At the tip of a robot's wrist, a small reducer turns the tool flange. Its body is bare, and the eight screws that hold it have nothing to clamp from outside yet. Make the part that covers the body and takes the screws.

Zero is the outer face of the reducer's mounting flange, which is 70 mm across and 6 thick. Plus is toward the tool. The reducer's body is 56 mm across and ends at +16. Its output bearing is sealed. The tool flange, 50 mm across, turns from +20 to +34.5. Stay behind +30, so that grippers wider than the flange don't touch. Behind the reducer is a housing 72 mm across, with eight M3 threads, 7.5 deep, on a 63 mm circle, the first at 22.5°. Coolant mist and knocks from workpieces are normal. Every gram here comes off the payload of 6 kg. We build 300 robots a year.

A sleeve round the reducer does both jobs. It is turned from 6061 bar and painted, and weighs about 120 g; steel would weigh about 350 g at the place where mass costs most.

The outside is 72 mm, in line with the housing. A 56 mm bore fits over the reducer's body and centres the cap, and runs 1 mm past the body's end. In front of that it narrows to 51 mm and leaves a 0.5 mm gap round the turning tool flange, which keeps coarse chips out. Mist and finer chips can pass it, and are left to the seal of the reducer's bearing.

The cap ends at +27.5, so the tool flange stands 7 mm proud.

The screws run the length of the wall, with heads sunk 10 mm in 6 mm counterbores. Those stop 0.5 mm before the bore widens, since beyond that only 0.5 mm of wall would be left beside them. Below the heads are 17.5 mm of cap and 6 mm of reducer flange, so an M3 x 30 reaches 6.5 mm into the housing.

CAD program (OpenSCAD, mm):

```openscad
// T cap. The origin is the wrist's centre, 60.5 mm behind the brief's zero, and the tool lies toward -Z: the brief's +n is z = -60.5 - n.

$fn = 96;
eps = 0.01;

CLEARANCE = 3.4;    // M3
COUNTERBORE = 6;
WAVE17_BODY = 56;
WAVE17_LENGTH = 26;
WAVE17_THICK = 6;
WAVE17_CIRCLE = 63;
T_CASE_Z = -54.5;
WRIST_HEAD_R = 36;
T_CAP_END = -88;
TOOL_D = 50;

T_FLANGE_Z = T_CASE_Z - WAVE17_THICK;
T_OUTPUT_Z = T_CASE_Z - WAVE17_LENGTH;
edge = 0.8;
sink = 10;

tool_r = (TOOL_D + 1) / 2;
body_r = WAVE17_BODY / 2;
step_z = T_OUTPUT_Z + 3;

// The turned ring, with a chamfer on each outer edge.
module lathed() {
    rotate_extrude()
        polygon([
            // outside
            [WRIST_HEAD_R - edge, T_CAP_END],
            [WRIST_HEAD_R, T_CAP_END + edge],
            [WRIST_HEAD_R, T_FLANGE_Z - edge],
            [WRIST_HEAD_R - edge, T_FLANGE_Z],
            // inside
            [body_r + edge, T_FLANGE_Z],
            [body_r, T_FLANGE_Z - edge],
            [body_r, step_z],
            [tool_r + edge, step_z],
            [tool_r, step_z - edge],
            [tool_r, T_CAP_END + edge],
            [tool_r + edge, T_CAP_END]
        ]);
}

// A clearance hole with its counterbore, from the cap's end to the flange.
module screw() {
    translate([0, 0, T_CAP_END - eps]) {
        cylinder(d = CLEARANCE, h = T_FLANGE_Z - T_CAP_END + 2 * eps);
        cylinder(d = COUNTERBORE, h = sink + eps);
    }
}

difference() {
    lathed();
    for (k = [0 : 7])
        rotate([0, 0, 22.5 + 45 * k])
            translate([WAVE17_CIRCLE / 2, 0, 0])
                screw();
}
```
